- A finger pull for lifting a steel pin out of a bender.
- Hangs in the pin's head, which is 17 mm across and 18 mm tall. A 4 mm hole runs straight across it, 9 mm below the top.
- Must swing freely from one side over the top to the other, and lie down out of the way.
- Must not come out of the hole in use.
- Lifts a pin of about 0.15 kg, plus the drag of an oily, loose hole. One gloved finger pulls it.
- Fitted by hand tools after the pin is finished.
- Three per tool, 9,000 a year.

A bent wire closed into the hole needs no other fastening. The wire is 3 mm, free to turn in the 4 mm hole, and of soft C10C steel, so it can be squeezed shut without cracking. It is bent with one side open, blackened, hooked in and closed.

Each end reaches 6.5 mm into the head, and 4 mm stays free between them. The loop is 22 mm wide inside at the head, which leaves 2.5 mm beside the head on each side.

From the hole to the inside of the nose is 39.5 mm. The loop therefore clears the top of the head as it swings over, and leaves about 31 mm beyond the head for a finger. The sides spread slightly to a rounded nose, 25 mm wide inside and 31 mm outside, because a finger in its glove is up to about 25 mm. That takes a nose radius of 14 mm at the middle of the wire (`LOOP_NOSE_R`). With 6 mm the sides would run together, and above the head the loop would pass nothing thicker than about 16 mm. The corners by the head have an inside radius of 1.5 mm, half the wire.

CAD program (CadQuery, mm):

```python
"""Pull loop. Its nose points to +x; its ends are closed into the pin's cross hole, on the y axis. With a wider nose it stands open."""

import math
import cadquery as cq

LOOP_WIRE, LOOP_W, LOOP_L, LOOP_NOSE_R, LOOP_CORNER_R = 3, 25, 41, 14, 3  # LOOP_W is across the corners by the head; the nose lets a gloved finger through
LOOP_GAP = 4  # between the wire's ends
LOOP_RUN, LOOP_RISE = LOOP_L - LOOP_NOSE_R - LOOP_CORNER_R, LOOP_W / 2 - LOOP_CORNER_R  # from a corner's centre to the nose's
LOOP_SIDE = math.sqrt(LOOP_RUN ** 2 + LOOP_RISE ** 2 - (LOOP_NOSE_R - LOOP_CORNER_R) ** 2)
LOOP_SLANT = math.degrees(math.atan2(LOOP_RISE, LOOP_RUN) - math.atan2(LOOP_NOSE_R - LOOP_CORNER_R, LOOP_SIDE))
LOOP_STUB = LOOP_RISE - LOOP_GAP / 2
nose_r = LOOP_NOSE_R


def polar(start, distance, angle):
    """The point at a distance and an angle in degrees from start."""
    a = math.radians(angle)
    return start[0] + distance * math.cos(a), start[1] + distance * math.sin(a)


nose_end = (90 - LOOP_SLANT) * LOOP_NOSE_R / nose_r
corner_end = nose_end + 90 + LOOP_SLANT
nose = (LOOP_L - nose_r, 0)  # the arcs' centres
corner = polar(polar(nose, nose_r - LOOP_CORNER_R, nose_end), LOOP_SIDE, nose_end + 90)

wire = (
    cq.Workplane("XY")
    .moveTo(LOOP_L, 0)
    .threePointArc(polar(nose, nose_r, nose_end / 2), polar(nose, nose_r, nose_end))
    .lineTo(*polar(corner, LOOP_CORNER_R, nose_end))
    .threePointArc(
        polar(corner, LOOP_CORNER_R, (nose_end + corner_end) / 2),
        polar(corner, LOOP_CORNER_R, corner_end),
    )
    .polarLine(LOOP_STUB, corner_end + 90)
)

loop = (
    cq.Workplane("XZ", origin=(LOOP_L, 0, 0))
    .circle(LOOP_WIRE / 2)
    .sweep(wire)
    .mirror("XZ", union=True)
)

result = loop
```
